On top of a drone stand two hollow posts, each with an 868 MHz control aerial inside. This part closes a post's open top for good.
- Post: 21 mm outside, 17 mm bore, its top edge 35 mm above its base.
- Aerial: 16.8 mm in diameter, ending 2 mm below the post's top.
- At its base the post has a flange that rises to 2.5 mm, and a groove runs round it between 16.5 and 17.3 mm. Both stay uncovered.
- Rain must not get in, from above or by creeping up the joint.
- The aerial's signal must pass in all directions.
- It has to survive being knocked in a transport case.
- Yearly need: 200.

A metal cap would screen the aerial, so this one is PA12, laser-sintered because 200 a year don't pay for a mould.

It slips over the post and is bonded there. Its bore is 21.3 mm, which leaves 0.15 mm all round for adhesive. The overlap is 14.5 mm, so water would have to climb that far up a filled joint. The lower edge lies at 20.5 mm, clear of the post's groove.

The top is 3 mm thick, and the cap ends 38 mm above the post's base. Outside it measures 29 mm, with a 3 mm chamfer above and 1.5 mm below, so no sharp edge takes the knocks. Two oval recesses and two upright slots are sunk into its sides. They leave 1.5 mm of wall over the bore.

The model, in FreeCAD:

```python
"""Post cap."""

import FreeCAD as App
import Part
from FreeCAD import Vector

POST_D = 21
POST_H = 35
POST_CAP_D = 29
POST_CAP_H = 17.5
POST_TOP = 38
POST_OVAL = (14, 7)
POST_SLOT = (9, 2.5)


def slot_face(length, width):
    """Slot along X in the XZ plane, centred on the origin."""
    a, b = (length - width) / 2, width / 2
    return Part.Face(Part.Wire([
        Part.LineSegment(Vector(-a, 0, -b), Vector(a, 0, -b)).toShape(),
        Part.Arc(Vector(a, 0, -b), Vector(a + b, 0, 0), Vector(a, 0, b)).toShape(),
        Part.LineSegment(Vector(a, 0, b), Vector(-a, 0, b)).toShape(),
        Part.Arc(Vector(-a, 0, b), Vector(-a - b, 0, 0), Vector(-a, 0, -b)).toShape(),
    ]))


r, bore, low = POST_CAP_D / 2, POST_D / 2 + 0.15, POST_TOP - POST_CAP_H
cap = Part.makeCylinder(r, POST_CAP_H, Vector(0, 0, low))
cap = cap.makeChamfer(3, [e for e in cap.Edges if e.BoundBox.ZMin > POST_TOP - 0.01])
cap = cap.makeChamfer(1.5, [e for e in cap.Edges if e.BoundBox.ZMax < low + 0.01])
cap = cap.cut(Part.makeCylinder(bore, POST_H - low, Vector(0, 0, low)))

for turn, size, lie in ((0, POST_OVAL, 0), (180, POST_OVAL, 0), (90, POST_SLOT, 90), (270, POST_SLOT, 90)):  # recesses in its faces and sides
    recess = slot_face(*size).extrude(Vector(0, -(r - bore), 0))
    recess.rotate(Vector(0, 0, 0), Vector(0, 1, 0), lie)
    recess.translate(Vector(0, -(bore + 1.5), (low + POST_TOP) / 2))
    recess.rotate(Vector(0, 0, 0), Vector(0, 0, 1), turn)
    cap = cap.cut(recess)

result = cap
Part.show(result)
```
